Backbone and cooler of a servo drive, 20,000 a year. Datum: cover's front lower left corner; x right, y deep, z up.

Inner face x 15, M3 at y/z: power module 48.75/57.7 and 88.05/57.7; rectifier 57.25/98.5; transistor 85/110; thermostat 100/66; board posts 40.25/11, 101/11, 40.25/128, 92/124, 101/169; fan 81.75/127 and 49.75/159. The fan's 39.5 mm housing, centre 65.75/143, reaches 6 mm in and blows left.

Left side: braking resistor 30 x 73 x 18.5 mm, M4 at 110/50.5 and 110/136.5; its leads need a 9 mm hole at 95/35. Two M4 earth screws face forward at x -5.5, y 27, z 10 and 20.

Wall bracket: face y 143.5, M4 at x 39, z 12 and 168. The 180 mm cover's rails lie 2.6 mm inside its ends at y 150, sloping 0.5° inward to the front; M3 at x/y 12/47 and 15/131.

Lose 46 W in 40 °C air, below 95 °C. Room ends at x -20.

Fins, mounting face and rear wall share one section, so I extrude it in 6063 and saw its ends to the rails' slope.

The base is 6 mm thick, which gives the M3 screws 6 mm of thread and matches the fan's depth. Six serrated fins, 17.5 mm deep at 8.5 mm pitch, give about 0.037 m² before their serrations. A short seventh fin ends the row. Behind it the face stays flat for the resistor. A 4 mm rear wall takes the bracket, and a lip in front the earth screws.

The fan sits in a 40 mm bore and blows between the upper fins. Six slots of 5 x 26 mm, one in each gap at z 30, let air in below. Bore and slots pass the base only. The fins run on over them, and their gaps of at most 7.7 mm keep fingers off the blades. The 95 °C limit remains to be proved in a heat run.

CAD program (CadQuery, mm):

```python
"""Heat sink."""

import math
import cadquery as cq

DRIVE_W = 68
DRIVE_D = 150
DRIVE_H = 180
CORE_DRAFT = 0.5
COVER_SCREWS = ((12, 47), (15, 131))
SINK_Z, SINK_LEFT, SINK_OUT, SINK_IN, SINK_FRONT, SINK_LIP, EARTH_LIP = 2.6, -11, 9, 15, 27, 3, 4
FIN_Y, FIN_PITCH, FIN_TIPS = 36, 8.5, (-8.5,) * 6 + (-0.5,)  # the last fin is a short one
BACK_Y, BACK_T, BACK_END = 139.5, 4, 65.5  # the sink's rear wall
EARTH_X, EARTH_SCREWS = -5.5, (10, 20)
RESISTOR_AT = (110, 93.5)
RESISTOR_SCREWS = 86
GROMMET_AT, GROMMET_D = (95, 35), 9  # behind the live part of the power board
BRACKET_X = 39
BRACKET_SCREWS = 156
FIN_GAPS = [FIN_Y + FIN_PITCH * (k + 0.5) for k in range(len(FIN_TIPS) - 1)]
FAN_AT, FAN_BORE, FAN_LEAD_IN, BREAK_OUT = (FIN_GAPS[3], 143), 40, 0.3, 0.5  # the fan sits in the base and blows out between the fins, which guard it
FAN_PITCH = 32
INLET_Z, INLET_W, INLET_L = 30, 5, 26  # a slot in the floor of each gap lets the air in under the power board
HIGH_POSTS = [(FIN_GAPS[0], 11), (101, 11), (FIN_GAPS[0], 128), (92, 124)]  # the first earths the shells of the D-subs
POSTS = [*HIGH_POSTS, (101, 169)]
MODULE_SCREWS = 39.3
MODULE_SCREW_ROW = 11.77
MODULE_ROWS = 25.23
MODULE_AT, BRIDGE_AT, CHOPPER_AT = (FIN_GAPS[1] + MODULE_SCREWS / 2, 58.5), (FIN_GAPS[2], 98.5), (85, 110)  # module and bridge lie behind the fins
THERMOSTAT_AT = (100, 66)


def lean(depth, angle):
    return depth * math.tan(math.radians(angle))


def turned(points):
    """A round piece from half its section, as (radius, z)."""
    return cq.Workplane("XZ").polyline(points).close().revolve(360, (0, 0), (0, 1)).val()


def drill(d, depth, tap, tap_depth):
    """A drilled and tapped blind hole along -Z; a thread stands at its major diameter."""
    return turned([(0, 0), (tap / 2, 0), (tap / 2, -tap_depth), (d / 2, -tap_depth), (d / 2, -depth), (0, -depth - lean(d / 2, 20))])


def sink_outline():
    """The extruded section: a base with serrated fins in front, a flat bay for the resistor, and a rear wall."""
    def fin(y, tip):
        flank = [(SINK_OUT - 0.8 - 1.65 * k, 1.3 - 0.04 * k - 0.35 * (k % 2 == 0)) for k in range(round((SINK_OUT - tip) / 1.65))]
        return [(SINK_OUT, y + 1.5), *[(x, y + t) for x, t in flank], (tip, y + 0.4), (tip, y - 0.4), *[(x, y - t) for x, t in flank[::-1]], (SINK_OUT, y - 1.5)]

    port_x, port_y = COVER_SCREWS[1]
    return [(SINK_LEFT, SINK_FRONT), (SINK_IN, SINK_FRONT), (SINK_IN, port_y - 5), (port_x + 3.5, port_y - 2.5), (port_x + 3.5, port_y + 2.5), (SINK_IN, port_y + 5),
            (SINK_IN, BACK_Y), (BACK_END, BACK_Y), (BACK_END, BACK_Y + BACK_T), (SINK_IN, BACK_Y + BACK_T), (SINK_IN, DRIVE_D), (SINK_LEFT, DRIVE_D),
            (SINK_LEFT, DRIVE_D - SINK_LIP), (SINK_OUT, DRIVE_D - SINK_LIP), *[p for k, tip in [*enumerate(FIN_TIPS)][::-1] for p in fin(FIN_Y + FIN_PITCH * k, tip)],
            (SINK_OUT, SINK_FRONT + EARTH_LIP), (SINK_LEFT, SINK_FRONT + EARTH_LIP)]


MODULE_SLOTS = [(s * MODULE_SCREWS / 2, MODULE_SCREW_ROW - MODULE_ROWS / 2) for s in (-1, 1)]
SEMICONDUCTOR_SCREWS = [(MODULE_AT[0] + u, MODULE_AT[1] + v) for u, v in MODULE_SLOTS] + [BRIDGE_AT, CHOPPER_AT, THERMOSTAT_AT]
RESISTOR_HOLES = [(RESISTOR_AT[0], RESISTOR_AT[1] + s * RESISTOR_SCREWS / 2) for s in (1, -1)]
FAN_HOLES = [(FAN_AT[0] + s * FAN_PITCH / 2, FAN_AT[1] - s * FAN_PITCH / 2) for s in (1, -1)]
INLETS = [(y, INLET_Z) for y in FIN_GAPS]
BRACKET_HOLES = [(BRACKET_X, (DRIVE_H + s * BRACKET_SCREWS) / 2) for s in (1, -1)]
COVER_HOLE, BASE_HOLE = (2.5, 11, 3, 9), (2.5, 8.5, 3, 7.5)  # drill, its depth, tap, its depth; two in the base run out in the short fin's root


def rail_z(y):
    """The heat sink's ends are sawn to the draft of the cover's rails"""
    return SINK_Z + lean(DRIVE_D - y, CORE_DRAFT)


between_rails = (
    cq.Workplane("YZ", origin=(SINK_LEFT, 0, 0))
    .polyline([(0, rail_z(0)), (DRIVE_D + 1, rail_z(DRIVE_D + 1)), (DRIVE_D + 1, DRIVE_H - rail_z(DRIVE_D + 1)), (0, DRIVE_H - rail_z(0))])
    .close()
    .extrude(DRIVE_W - SINK_LEFT)
)

base = SINK_IN - SINK_OUT
base_hole = drill(*BASE_HOLE)
cover_hole = drill(*COVER_HOLE)
fan_bore = turned([(0, 0), (FAN_BORE / 2 + FAN_LEAD_IN, 0), (FAN_BORE / 2, -FAN_LEAD_IN), (FAN_BORE / 2, -base - BREAK_OUT), (0, -base - BREAK_OUT)])

part = cq.Workplane("XY").polyline(sink_outline()).close().extrude(DRIVE_H).intersect(between_rails)

# Holes in the base, from its inner face
part = (
    part.copyWorkplane(cq.Workplane("YZ", origin=(SINK_IN, 0, 0)))
    .pushPoints(POSTS + SEMICONDUCTOR_SCREWS + FAN_HOLES)
    .cutEach(lambda loc: base_hole.moved(loc), True)
    .pushPoints(RESISTOR_HOLES)
    .hole(4, base)
    .pushPoints([GROMMET_AT])
    .hole(GROMMET_D, base)
    # The fan's bore and the inlets pass the base only; the fins run on over them
    .pushPoints([FAN_AT])
    .cutEach(lambda loc: fan_bore.moved(loc), True)
    .pushPoints(INLETS)
    .slot2D(INLET_L, INLET_W, 90)
    .cutBlind(-base - BREAK_OUT)
)

# Earth screws in the front lip, bracket screws in the rear wall
part = (
    part.copyWorkplane(cq.Workplane("XZ", origin=(0, SINK_FRONT, 0)))
    .pushPoints([(EARTH_X, z) for z in EARTH_SCREWS])
    .hole(4, EARTH_LIP)
    .copyWorkplane(cq.Workplane("XZ", origin=(0, BACK_Y, 0)))
    .pushPoints(BRACKET_HOLES)
    .hole(4, BACK_T)
)

# The cover's screws, in the top and the bottom end
part = (
    part.copyWorkplane(cq.Workplane("XY", origin=(0, 0, DRIVE_H - SINK_Z)))
    .pushPoints(COVER_SCREWS)
    .cutEach(lambda loc: cover_hole.moved(loc), True)
    .copyWorkplane(cq.Workplane("YX", origin=(0, 0, SINK_Z)))
    .pushPoints([(y, x) for x, y in COVER_SCREWS])
    .cutEach(lambda loc: cover_hole.moved(loc), True)
)

result = part
```
